Datum: the brake pedal's shaft; angles are measured up from straight ahead.
- Fixed piece that holds the brake pedal down for parking, at 5, 7.5 and 10 degrees of pedal travel.
- A pawl swings on the pedal, about a pivot 90 mm from the shaft. The driver's foot presses it in, and a spring draws it out. At those three positions the pivot stands at 74, 71.5 and 69 degrees, and the back of the pawl's nose at about 30, 27 and 24 degrees.
- The nose is 4 mm wide, works at radii of 94 to 101 mm and drops inward as the pedal goes down. It is 10 mm thick and passes 4 mm clear of the rail's side.
- Mounting face: a chassis rail's flat side, from 60 mm below the shaft to 40 mm above.
- A 28 mm hub turns on the shaft.
- Holding force: 1.5 kN. Pressing the brake again must free the pawl.
- Road dirt; 400 a year.

The pawl must drop in under the driver's foot, and then stay in under the brake's pull, against its spring. I give the plate three steps, each 2 mm deep, at radii of 98, 96 and 94 mm, behind a smooth land that the nose slides along.

The shape of the step faces matters most. The pawl swings about its own pivot, so at the last step its nose leaves at about 50 degrees. The face there slopes at about 45. It is therefore undercut by some 5 degrees to the swing, and the pull draws the pawl in. Pressing the pedal takes the load off, and the spring draws it out.

The nose bears on about 6 x 1.7 mm, so 1.5 kN makes roughly 150 MPa on a sliding edge. I use 10 mm C45, laser cut, hardened to 45 HRC and blackened.

Two 8.5 mm holes, 46 mm apart, lie within the rail's height. The inner edge stays 16 mm clear of the hub.

The model, in CadQuery:

```python
"""Ratchet. Round the pedals' shaft. The pawl slides along a greased land and drops from step to step; the steps are undercut to its swing, so that the brake's pull holds it in."""

import math
import cadquery as cq


def polar(r, angle):
    return r * math.cos(math.radians(angle)), r * math.sin(math.radians(angle))


M8_HOLE = 8.5
LEAN = 11
PARKED = 10
RATCHET_R, RATCHET_STEP, RATCHET_T, PAWL_ANGLE, CLICKS = 94, 2, 10, 45, (PARKED, 7.5, 5)  # the pedal's angle at each step, the lowest first
RATCHET_BOLTS = [(46, 8), (84, -18)]

roots = [(RATCHET_R + k * RATCHET_STEP, PAWL_ANGLE - LEAN - click + 0.6 * k) for k, click in enumerate(CLICKS)]
steps = [polar(RATCHET_R, 18), *(p for r, a in roots for p in (polar(r, a), polar(r + RATCHET_STEP, a + 0.45)))]

result = (
    cq.Workplane("XY")
    .polyline([(30, -8), (72, -34), (100, -34), *steps, polar(101, 40), (30, 26)])
    .close()
    .extrude(RATCHET_T)
    .edges("|Z")
    .edges("<X or <Y")
    .fillet(10)
    .edges("|Z")
    .edges(">Y")
    .fillet(3)
    .faces(">Z")
    .workplane(origin=(0, 0, 0))
    .pushPoints(RATCHET_BOLTS)
    .hole(M8_HOLE)
)
```
